- Closes the service port in the underside of a waist-worn control box against rain, sweat and dust (IP56), and must not get lost when open.
- Datum: middle of the opening, at the wall's outer face. The wall is 2 mm thick.
- Opening: 7.4 mm high and 21 mm long at its longest, on the box's seam 1.4 mm off the middle. From there both ends lean in by 4 degrees. Corners have a radius of 2.
- The opening is shared by two box halves, 5.1 mm of its height in one and 2.3 mm in the other, which close round the part.
- Behind the wall the main board's edge runs along the opening, 3 mm in from the wall's outer face.
- With the port open, a USB Type-C plug with an overmould of 12.35 x 6.5 mm must pass.
- Opened by a fingernail or a gloved finger, a few times a month.
- 1,000 a year.

The part has to seal, hinge and stay attached, so I make it in one piece of moulded silicone. The body follows the opening but is 0.1 mm larger all round, so it seals by its own squeeze.

The last 5 mm at one end stay put. Behind the wall a 0.6 mm flange reaches about 1.2 mm past the opening there, and it is trapped when the box halves close. Pushed inward, it stops on the board's edge after 0.2 mm. That leaves nearly 16 mm of the opening. Swung out square to the wall, the flap's hinge and rim take about 2.4 mm of it, so a 12.35 mm plug has a good 13 mm to pass.

Next to the fixed end the body thins to 1.2 mm over a length of 1.2 mm, which makes the hinge. The swinging part is hollowed from behind to a 1.2 mm face with a rim about 1.1 mm wide, so it gives as it is pushed home.

At the free end a tab 8 x 4.4 x 6 mm stands 0.6 mm off the wall and overhangs the opening by 4 mm, so a fingernail gets under it. A gloved finger is too thick for that 0.6 mm gap, so the tab is thick enough for a gloved finger and thumb to pinch its sides. A gloved fingertip is round, with a radius of about 8 mm. With its end on the wall it would meet the top edge of a 4 mm tab, 4.6 mm up, at a slope of 25 degrees, and could slip off when wet. At 6 mm the edge is 6.6 mm up and the slope is 10 degrees.

CAD program (CadQuery, mm):

```python
"""Port plug. A flange holds one end in the wall; the rest swings out on a thin hinge, by a tab that stands off the wall"""

import math
import cadquery as cq

BOX_WALL = 2
SHUT_LEAN = 4  # of the edges along which a mould's halves shut on each other
PORT_SIZE = (21, 7.4)
PORT_Z = -1.4
PORT_ROOT, PORT_HINGE, PORT_TAB = 5, (1.2, 1.2), (8, 4.4, 6, 0.6)  # the plug's fixed end; its hinge; its tab, long, wide, thick, off the wall
PORT_GROWTH = 0.1  # of the plug beyond the port, all round


def tan(angle):
    return math.tan(math.radians(angle))


def mirrored(half):
    """An outline that is symmetric about the Y axis, from its right half, bottom to top."""
    return [*half, *((-x, y) for x, y in reversed(half))]


def oblong(long, wide, radius, x, z, height):
    """A block with rounded upright edges, centred on (x, 0), that rises from z by height."""
    return (
        cq.Workplane("XY", origin=(x, 0, z))
        .rect(long, wide)
        .extrude(height)
        .edges("|Z")
        .fillet(radius)
    )


PORT_HALF = PORT_SIZE[0] / 2
side = PORT_HALF + PORT_GROWTH / math.cos(math.radians(SHUT_LEAN))
top = PORT_SIZE[1] / 2 + PORT_GROWTH
PORT = mirrored([(side - abs(y + PORT_Z) * tan(SHUT_LEAN), y) for y in (-top, -PORT_Z, top)])

root, back, (long, wide, thick, off) = PORT_HALF - PORT_ROOT, -BOX_WALL - 0.2, PORT_TAB
plug = (
    cq.Workplane("XY")
    .polyline(PORT)
    .close()
    .extrude(back)
    .edges("|Z")
    .edges(">Y or <Y")
    .fillet(2 + PORT_GROWTH)
)
plug = (
    plug
    .union(oblong(PORT_ROOT + 1.2, PORT_SIZE[1] + 2.4, 1, root + PORT_ROOT / 2 + 0.6, back, -0.6))
    .union(oblong(long / 2 - 1, wide, 1, long / 4 + 0.5 - PORT_HALF, 0, off))
    .union(oblong(long, wide, 1, -PORT_HALF, off, thick))
    .cut(oblong(PORT_SIZE[0] - PORT_ROOT - 2.4, PORT_SIZE[1] - 2, 1, -PORT_ROOT / 2, -PORT_HINGE[1], back))
    .cut(
        cq.Workplane("XY", origin=(root - PORT_HINGE[0], 0, back))
        .box(PORT_HINGE[0], PORT_SIZE[0], -PORT_HINGE[1] - back, centered=(False, True, False))
    )
)

result = plug
```
